This wall closes the front of a dark measuring chamber and holds the front ends of two guide rods. Positions are (across, height above the bench) in mm. It stands on a floor at 21 and carries a deck at 99. The tub's sides are at ±135.5, each lined with 3 mm foam that should be squeezed to 2. The 8 mm rods lie at (±122, 38). Screws come up through the floor at ±55 and down through the deck at ±115, all M4. A front frame is held at (±95, 30) and (±95, 82) by M4 screws.

A drawer 140 wide passes at heights 63 to 77, carrying a plate that reaches ±64 across and 81.4 high. For shipping, a bracket is tied to the wall by an M3 screw at (70, 86.5). Pressing on the extended drawer puts up to 46 N on a rod. The wall must not reflect light. 1,000 a year.

Rod holes, opening and threads must agree in position, so the wall is milled from aluminium 6061 plate and anodised black against stray light.

The thickness is 8 mm. An M4 thread in the edge then keeps 2 mm of metal on each side, and a rod whose end stays 0.5 mm behind the front face gets 7.5 mm of seat: 46 N / (8 x 7.5) = 0.8 MPa. The width of 267 mm leaves 2 mm a side for the foam. The lower corners are rounded to 1.5 mm so that they slide down past it.

The opening is 148 mm wide from 61 to 92 high, giving the drawer 4 mm a side and the plate 10.6 mm above. Its upper right corner stays solid from 66 mm outward and 81 mm upward. That lug carries the M3 thread for the shipping bracket and still clears the plate's edge by 2 mm. The frame's four M4 threads go right through.

The part in build123d (millimetres):

```python
"""Front wall."""

from build123d import *

Y = Vector(0, 1, 0)
Z = Vector(0, 0, 1)
CUT = Mode.SUBTRACT
PITCH = {2: 0.4, 2.5: 0.45, 3: 0.5, 4: 0.7}
BOTTOM = 18
SHEET = 1.5
UNDER = BOTTOM + SHEET
FLOOR = UNDER + SHEET
SLOT_W, SLOT_ZS = 148, (61, 92)  # the drawer's way out
LOCK_HOLES = [(-45, 67), (45, 67), (70, 86.5)]
LOCK_LUG = (66, 81)
INNER_W = 267
WALL_T = 8
DECK_Z = 99
WALL_FOOT_XS, WALL_HEAD_XS = (-55, 55), (-115, 115)
FRAME_HOLES = [(x, z) for x in (-95, 95) for z in (30, 82)]
GUIDE_X = 122
GUIDE_Z = 38
GUIDE_D = 8


def span(size, middle=0):
    return middle - size / 2, middle + size / 2


def at(points, way=Z):
    """Places on the points, with their z along way."""
    return [Plane(p, z_dir=way).location for p in points]


def level(points, z):
    return [(p[0], p[1], z) for p in points]


def rounded(points, r=0):
    """A polygon; r is one corner radius, or one for each corner."""
    with BuildSketch() as sketch:
        Polygon(*points, align=None)
        for point, radius in zip(points, r if isinstance(r, tuple) else [r] * len(points)):
            if radius:
                fillet(sketch.vertices().sort_by_distance((*point, 0))[0], radius)
    face = sketch.sketch.face()
    return face if face.normal_at().Z > 0 else -face


def oblong(xs, ys, r=0, inset=0):
    (x0, x1), (y0, y1) = (xs[0] + inset, xs[1] - inset), (ys[0] + inset, ys[1] - inset)
    radii = tuple(max(v - inset, 1) if v else 0 for v in (r if isinstance(r, tuple) else [r] * 4))
    return rounded([(x0, y0), (x1, y0), (x1, y1), (x0, y1)], radii)


def prism(face, z0, z1, draft=0, mode=Mode.ADD, on=Plane.XY):
    """Extrudes the face from z0 to z1; with draft it narrows on the way."""
    face = face.moved(on.offset(z0).location)
    extrude(face if z1 > z0 else -face, abs(z1 - z0), taper=draft, mode=mode)


def block(xs, ys, zs, r=0, draft=0, mode=Mode.ADD):
    prism(oblong(xs, ys, r), *zs, draft, mode)


def pegs(d, length, points, way=Z, mode=Mode.ADD):
    with Locations(*at(points, way)):
        Cylinder(d / 2, length, align=(Align.CENTER, Align.CENTER, Align.MIN), mode=mode)


def holes(d, depth, points, way=-Z):
    pegs(d, depth, points, way, CUT)


def tapped(d, depth, points, way=-Z):
    """Blind threads, drilled two pitches deeper."""
    holes(d, depth, points, way)
    holes(d - PITCH[d], depth + 2 * PITCH[d], points, way)


def chamber_wall():
    """A wall lying flat: x across, y up from the bench, z from its back to its front."""
    half = INNER_W / 2
    block((-half, half), (FLOOR, DECK_Z), (0, WALL_T), (1.5, 1.5, 0, 0))  # the round corners lead it in between the side seals
    holes(GUIDE_D, WALL_T, [(x, GUIDE_Z, WALL_T) for x in (-GUIDE_X, GUIDE_X)])
    tapped(4, 8, [(x, FLOOR, WALL_T / 2) for x in WALL_FOOT_XS], Y)
    tapped(4, 8, [(x, DECK_Z, WALL_T / 2) for x in WALL_HEAD_XS], -Y)


with BuildPart() as part:
    chamber_wall()
    (left, right), (low, high), (x, y) = span(SLOT_W), SLOT_ZS, LOCK_LUG
    prism(rounded([(left, low), (right, low), (right, y), (x, y), (x, high), (left, high)], (4, 4, 3.5, 3, 3.5, 4)), 0, WALL_T, mode=CUT)
    holes(3, WALL_T, level(LOCK_HOLES[2:], WALL_T))
    holes(4, WALL_T, level(FRAME_HOLES, WALL_T))

result = part.part
```
